The shaft carries a motor's rotor and drives the first gear directly. Positions run from its gear end.

- 0.3 to 8.3: a 40-tooth left-hand helical wheel, normal module 0.6, 31°, profile shift -0.3, on an axis 17.5 mm away. Ratio 4 to 1.
- 17.2 to 21.2: a lip seal for a 9 mm shaft.
- 23.2 to 30.2: a 609 ball bearing, 9 mm bore, which must come on from the gear end.
- 36.7 to 88.7: the rotor core, 12 mm bore, pressed on from the far end.
- 100.6 to 107.6: a 608 bearing, 8 mm bore.
- 125.7 to 133.7: a plastic fan, bore 7.82 mm with a flat 2.96 mm from the axis.

It turns at 1,660 rpm both ways with 0.28 N m, and stalls at up to 0.70 N m. The gear end runs in grease. 8,000 a year.

Four to one on 17.5 mm centres means a 10-tooth pinion of 7 mm pitch diameter. That is too small to bore and press on, so it is cut in the shaft itself. The shaft is turned from 42CrMo4 and hobbed, the pinion is induction-hardened, and both journals are ground.

A shift of +0.3 matches the wheel and thickens the pinion's roots. Its tips then measure 8.56 mm, so the 9 mm bearing passes over them.

Behind the teeth a 5.7 mm neck lets the hob run out. It is the weakest section: at stall about 217 N acts 12.4 mm away, which with the axial thrust gives some 170 MPa, well within this steel.

A 13.5 mm collar stops the front bearing on one side and the core on the other; a retaining ring's groove holds the bearing from the front. The core's seat is 12.05 mm, for a press fit. A 1.1 mm lead-in eases the seal's lip on to the shaft, but the pinion's teeth go through the lip first and could cut it: at assembly a thin, pointed thimble must cover them. A flat drives the fan.

The model, in build123d:

```python
"""Rotor shaft."""

import math
from build123d import *

LEAD_IN = 0.4  # chamfer at the mouth of a seat and on a shaft's end
SEAL_LEAD = 1.1  # its length where a seal's lip goes over it: 20 degrees
CENTRE_DEPTH = 2
COVER_T, HOUSING_L, FRAME_L = 10.5, 69.5, 36
Z_HOUSING = COVER_T
Z_FRAME = Z_HOUSING + HOUSING_L
Z_SHIELD = Z_FRAME + FRAME_L
STAGE_1 = dict(pinion=10, wheel=40, module=0.6, helix=31, shift=0.3, width=8)  # transverse module 0.7
STAGE_2 = dict(pinion=12, wheel=42, module=0.7, helix=0, shift=0.35, width=8)
STAGE_3 = dict(pinion=14, wheel=36, module=0.9, helix=0, shift=0.3, width=12)
PRESSURE_ANGLE, BACKLASH = 20, 0.04


def polar(radius, angle):
    return (radius * math.cos(math.radians(angle)), radius * math.sin(math.radians(angle)))


def gear(stage, which):
    """The hob's data for the pinion (right-handed, shifted out) or the wheel (left-handed, shifted in) of a stage."""
    sign = 1 if which == "pinion" else -1
    normal, teeth, shift = stage["module"], stage[which], sign * stage["shift"]
    pitch = normal * teeth / math.cos(math.radians(stage["helix"]))
    return dict(teeth=teeth, module=normal, shift=shift, helix=sign * stage["helix"], pitch=pitch,
                tip=pitch + 2 * normal * (1 + shift), root=pitch - 2 * normal * (1.25 - shift))


PINION_1, PINION_2, PINION_3 = (gear(stage, "pinion") for stage in (STAGE_1, STAGE_2, STAGE_3))
WASHER_T, END_PLAY = 0.5, 0.2
FRONT_BEARING, REAR_BEARING = (9, 24, 7), (8, 22, 7)
BEARING_PRESS = 0.005
PILOT_H = 2
FRONT_THRUST = COVER_T + PILOT_H
SEAL_FLOOR, BEARING_FLOOR = 41.5, 47.5
FRONT_SPIGOT_L = 10.5
STACK_STOP = 2  # a lip in the front spigot, this long, stops the stator
REAR_POCKET_FLOOR = 28.5
LAM_T = 0.5
LAM_COUNT = 104
STACK_L = LAM_T * LAM_COUNT
Z_STACK = Z_FRAME - FRONT_SPIGOT_L + STACK_STOP
CORE_BORE, CORE_PRESS, CORE_SHOULDER_D = 12, 0.05, 13.5
PINION_1_L, NECK_D, CLIP_GROOVE_D, CLIP_T, CLIP_D = 9, 5.7, 7, 0.9, 14
FAN_SHAFT_D = 7.9
FAN_FLAT = 3
SHAFT_END_Z = 169
WAVE_FITTED = 2.1
Z_FAN = 154.5
HUB_L = 14
FAN_SEAT_L = 8
Z_FAN_SEAT = Z_FAN + HUB_L - FAN_SEAT_L  # the flat's shoulder stops the fan here
PINION_3_L = 13
Z_GEARS = FRONT_THRUST + WASHER_T + END_PLAY / 2
Z_WHEEL_2 = Z_GEARS + PINION_3_L
Z_WHEEL_1 = Z_WHEEL_2 + STAGE_2["width"] + 1
Z_ROTOR = Z_WHEEL_1 - 0.3
Z_FRONT_BEARING = Z_HOUSING + BEARING_FLOOR
Z_REAR_BEARING = Z_SHIELD + REAR_POCKET_FLOOR - WAVE_FITTED - REAR_BEARING[2]


def tan(degrees):
    return math.tan(math.radians(degrees))


def half_section(points):
    """A closed outline of (radius, z) points, to be revolved about Z."""
    with BuildSketch(Plane.XZ) as section:
        with BuildLine():
            Polyline(*points, close=True)
        make_face()
    return section.sketch


def centre_hole(end, way):
    with BuildPart() as room:
        revolve(half_section([(0, end), (CENTRE_DEPTH * tan(30), end), (0, end + way * CENTRE_DEPTH)]), Axis.Z)
    return room.part


def tooth_outline(g):
    """An involute gear's section, a tooth on +X."""
    beta = math.radians(g["helix"])
    alpha = math.atan(tan(PRESSURE_ANGLE) / math.cos(beta))
    base, root, tip = g["pitch"] / 2 * math.cos(alpha), g["root"] / 2, g["tip"] / 2
    thickness = g["module"] * (math.pi / 2 + 2 * g["shift"] * tan(PRESSURE_ANGLE)) / math.cos(beta) - BACKLASH

    def half_angle(r):
        roll = math.acos(min(base / r, 1))
        return math.degrees(thickness / g["pitch"] + math.tan(alpha) - alpha - math.tan(roll) + roll)

    start, step = max(base, root), 360 / g["teeth"]
    radii = [start + (tip - start) * (k / 4) ** 1.5 for k in range(5)]
    edges = []
    for middle in (k * step for k in range(g["teeth"])):
        for side in (-1, 1):
            flank = [Vector(polar(r, middle + side * half_angle(r))) for r in radii]
            edges.append(Edge.make_spline(flank))
            if root < start:
                edges.append(Edge.make_line(polar(root, middle + side * half_angle(start)), flank[0]))
        edges.append(Edge.make_three_point_arc(*(polar(tip, middle + k * half_angle(tip)) for k in (-1, 0, 1))))
        edges.append(Edge.make_three_point_arc(*(polar(root, middle + a) for a in (half_angle(start), step / 2, step - half_angle(start)))))
    return Face(Wire(edges))


def twist(g, length):
    """Degrees by which a helical tooth turns over this length."""
    return math.degrees(length * tan(g["helix"]) / (g["pitch"] / 2))


def teeth(g, start, length):
    section = tooth_outline(g).moved(Pos(0, 0, start))
    if g["helix"]:
        return Solid.extrude_linear_with_rotation(section, (0, 0, start), (0, 0, length), twist(g, length))
    return Solid.extrude(section, (0, 0, length))


def stepped(start, steps, lead=LEAD_IN):
    """A shaft's (radius, z) profile from steps of (diameter, end), with a chamfer on each end; the first is lead long."""
    points = []
    for d, end in steps:
        points += [(d / 2, start), (d / 2, end)]
        start = end
    (r0, z0), (r1, z1) = points[0], points[-1]
    return [(0, z0), (r0 - LEAD_IN, z0), (r0, z0 + lead), *points[1:-1], (r1, z1 - LEAD_IN), (r1 - LEAD_IN, z1), (0, z1)]


def ring(bore, outside, width):
    with BuildPart() as part:
        with BuildSketch():
            Circle(outside / 2)
            Circle(bore / 2, mode=Mode.SUBTRACT)
        extrude(amount=width)
    return part.part


TRACK_Z = Z_HOUSING + SEAL_FLOOR - Z_ROTOR
CLIP_Z = Z_FRONT_BEARING - Z_ROTOR - CLIP_T - 0.05
ROTOR_STEPS = [
    (PINION_1["tip"], PINION_1_L),
    (NECK_D, TRACK_Z - 0.5),  # the hob runs out here
    (FRONT_BEARING[0] + BEARING_PRESS, Z_FRONT_BEARING + FRONT_BEARING[2] - Z_ROTOR),
    (CORE_SHOULDER_D, Z_STACK - Z_ROTOR),  # stops the front bearing and the core
    (CORE_BORE + CORE_PRESS, Z_STACK + STACK_L - Z_ROTOR),  # knurled
    (CORE_BORE - 0.2, Z_REAR_BEARING - Z_ROTOR),
    (REAR_BEARING[0] + BEARING_PRESS, Z_REAR_BEARING + REAR_BEARING[2] + 1 - Z_ROTOR),
    (FAN_SHAFT_D, SHAFT_END_Z - Z_ROTOR)]

track_r, track = ROTOR_STEPS[2][0] / 2, ROTOR_STEPS[1][1]
with BuildPart() as shaft:
    revolve(half_section(stepped(0, [(NECK_D, track), *ROTOR_STEPS[2:]])), Axis.Z)
    lead_in = [(track_r - LEAD_IN, track), (CORE_BORE, track), (CORE_BORE, track + SEAL_LEAD), (track_r, track + SEAL_LEAD)]
    revolve(half_section(lead_in), Axis.Z, mode=Mode.SUBTRACT)  # leads the seal's lip on
    add(teeth(PINION_1, 0, PINION_1_L))
    add(centre_hole(ROTOR_STEPS[-1][1], -1), mode=Mode.SUBTRACT)
    with Locations((0, 0, CLIP_Z)):
        add(ring(CLIP_GROOVE_D, CLIP_D, CLIP_T + 0.05), mode=Mode.SUBTRACT)
    with Locations((FAN_FLAT, 0, Z_FAN_SEAT - Z_ROTOR)):
        Box(CORE_BORE, CORE_BORE, SHAFT_END_Z - Z_FAN_SEAT, align=(Align.MIN, Align.CENTER, Align.MIN), mode=Mode.SUBTRACT)

result = shaft.part
```
